The moving part of a normally shut air valve on a vacuum chamber. It carries a soft pad onto a seat and is lifted by a coil.

- Datum: the seat's top, z = 0, with z upward.
- Seat: 3 mm across, in a moat 11.2 mm wide and 1.5 mm deep.
- Guide: non-magnetic tube, 10 mm bore. The fixed pole's face is at z = 29.4.
- Travel: 0.5 to 1.5 mm.
- Pad: FKM disc, 7 × 2 mm, replaced yearly, held without glue. The seat dents it by 0.2 mm.
- Spring: 5 mm outside, 17 mm free, 0.6 N/mm, standing on the pole. It should press with about 2.4 N when shut. Air adds about 0.6 N.
- Vacuum on one side: no grease, no trapped gas.
- Yearly need: 300.

It must be magnetic, bare and clean, so it is turned from 430 stainless. To lift 3 N, the end ring of about 43 mm² needs √(2 × 1.26e-6 × 3 / 43e-6) = 0.4 T, well below saturation.

At 9.8 mm across it has 0.1 mm a side in the guide. It is 29 mm long. When shut, its rim hangs 0.6 mm below the seat's top, inside the moat, which leaves a 1 mm stroke to the pole.

The pad snaps in past a 5.5 mm mouth into a 7.3 mm groove. The groove is 1.8 mm high, so the 0.6 mm lip squeezes the pad's rim by 0.2 mm and holds it without glue. The 3 mm seat enters the mouth freely.

The spring pocket is 5.5 mm across and 12 mm deep. Shut, the spring is 13 mm long: 4 mm × 0.6 = 2.4 N. A 1.5 mm hole along the axis and another across it vent both pockets.

The part in FreeCAD (millimetres):

```python
"""Plunger. The pad is pushed in past a lip; the pockets of pad and spring are vented.

Here z = 0 is the plunger's lower rim, which lies 0.6 mm below the seat's top when shut.
"""

import FreeCAD as App
import Part
from FreeCAD import Vector

GAS_VENT = 1.5
PLUNGER_D = 9.8
PLUNGER_L = 29
EDGE = 0.3
PAD_POCKET, PAD_MOUTH, PAD_LIP, PAD_GROOVE = 2.4, 5.5, 0.6, 7.3
SPRING_HOLE = 5.5
SPRING_POCKET = 12

plunger = Part.makeCylinder(PLUNGER_D / 2, PLUNGER_L)
plunger = plunger.makeChamfer(EDGE, [e for e in plunger.Edges if isinstance(e.Curve, Part.Circle)])
plunger = plunger.cut(Part.makeCylinder(PAD_MOUTH / 2, PAD_POCKET))
plunger = plunger.cut(
    Part.makeCylinder(PAD_GROOVE / 2, PAD_POCKET - PAD_LIP, Vector(0, 0, PAD_LIP))
)
plunger = plunger.cut(
    Part.makeCylinder(SPRING_HOLE / 2, SPRING_POCKET, Vector(0, 0, PLUNGER_L - SPRING_POCKET))
)
plunger = plunger.cut(Part.makeCylinder(GAS_VENT / 2, PLUNGER_L))
plunger = plunger.cut(
    Part.makeCylinder(
        GAS_VENT / 2,
        2 * PLUNGER_D,
        Vector(-PLUNGER_D, 0, PLUNGER_L - SPRING_POCKET + GAS_VENT),
        Vector(1, 0, 0),
    )
)

result = plunger.removeSplitter()
Part.show(result)
```
